Top of a small outrunner motor: it joins shaft, magnet ring and propeller. Heights are from the motor's foot, on its axis.

- Shaft, pressed in from below: 2.01 mm, with a 2.9 mm collar whose top is at 15.0. It runs right through, and its 1.5 mm tip, from 17.3 up, centres the propeller.
- Magnet ring: bore 17.6 mm, outside 18.9 mm, top edge at 15.0, bonded on. It carries 14 magnets, 2.9 mm wide, whose tops are at 14.0 and which need even spacing.
- Stator: 15 mm across, coils up to 14.7.
- Propeller: seats at 17.4 with a 9.6 mm hub. Two M2 screws, 5 mm apart, reach 2.3 mm below the seat and need threads.

It turns at 37,000 rpm, passes 0.058 N m and 4.5 N of lift, and must run true. The coils need air. 20,000 a year.

At 37,000 rpm concentricity rules. Spigot, ring seat and shaft bore are turned in one chucking, and the rest is milled afterwards. 7075-T6 is light and holds the M2 threads.

The shaft bore is 2.00 mm, a press of 0.01 mm, secured with retaining compound. The spigot is 17.56 mm, which leaves 0.04 mm for the ring's adhesive.

The floor is 1.4 mm thick, with its underside at 15.0, so it clears the coils by 0.3 mm. In the middle an 8.4 mm hub makes it 2.4 mm thick, just enough for the screws' 2.3 mm. The hub stands 0.4 mm above the rim, and the propeller bears on the hub alone.

Six windows between 1.3 mm spokes let air through. The spokes carry little: 0.058 N m at a 6 mm radius is 1.6 N each.

The spigot runs down to 13.2 as a crown with 14 slots, each 3 mm wide. They space the magnets during bonding, so no separate jig is needed.

The model, in FreeCAD:

```python
"""Motor bell."""

import FreeCAD as App
import Part
from FreeCAD import Vector

M2 = 2
POLES = 14
SHAFT_D = 2
TUBE_TOP = 14
BELL_D = 18.9
RING_BORE = 17.6
RING_TO = 15
GLUE = 0.04
SPIGOT_BORE, BELL_RIM, BELL_DISH, BELL_TOP, BELL_HUB, RIM_BORE = 16, 17, 16.4, 17.4, 8.4, 17.2
SPOKES, SPOKE_W, WINDOW_D, WINDOW_R = 6, 1.3, (9, 15.6), 0.9
SEAT_LEAD_IN = 0.2
MAGNET_SLOT = 3
CROWN_Z = 13.2
PROP_SCREWS = 5

ORIGIN = Vector(0, 0, 0)
Z = Vector(0, 0, 1)


def turned(profile):
    """A solid of revolution about z from (diameter, z) points."""
    points = [Vector(d / 2, 0, z) for d, z in profile]
    return Part.Face(Part.makePolygon(points + points[:1])).revolve(ORIGIN, Z, 360)


def bell_windows():
    ring = Part.makeCylinder(WINDOW_D[1] / 2, BELL_TOP).cut(Part.makeCylinder(WINDOW_D[0] / 2, BELL_TOP))
    spoke = Part.makeBox(WINDOW_D[1] / 2 + 1, SPOKE_W, BELL_TOP, Vector(0, -SPOKE_W / 2, 0))
    windows = ring.cut([spoke.rotated(ORIGIN, Z, i * 360 / SPOKES) for i in range(SPOKES)])
    return [w.makeFillet(WINDOW_R, [e for e in w.Edges if e.BoundBox.ZLength > BELL_TOP / 2])
            for w in windows.Solids]


spigot = RING_BORE - GLUE
bell = turned([(SHAFT_D, RING_TO + SEAT_LEAD_IN / 2), (SHAFT_D + SEAT_LEAD_IN, RING_TO), (SPIGOT_BORE, RING_TO), (SPIGOT_BORE, CROWN_Z), (spigot - 0.4, CROWN_Z),
               (spigot, CROWN_Z + 0.2), (spigot, RING_TO), (BELL_D, RING_TO), (BELL_D, BELL_RIM - 0.3), (BELL_D - 0.6, BELL_RIM), (RIM_BORE, BELL_RIM),
               (RIM_BORE, BELL_DISH), (BELL_HUB, BELL_DISH), (BELL_HUB, BELL_TOP), (SHAFT_D, BELL_TOP)])

slot = Part.makeBox(1.5, MAGNET_SLOT, TUBE_TOP - CROWN_Z,
                    Vector(SPIGOT_BORE / 2 + 0.4 - 1.5 / 2, -MAGNET_SLOT / 2, CROWN_Z))
bell = bell.cut([slot.rotated(ORIGIN, Z, i * 360 / POLES) for i in range(POLES)])
bell = bell.cut(bell_windows())
bell = bell.cut([Part.makeCylinder(M2 / 2, BELL_TOP + 1, Vector(x, 0, 0))
                 for x in (-PROP_SCREWS / 2, PROP_SCREWS / 2)])

result = bell
Part.show(result)
```
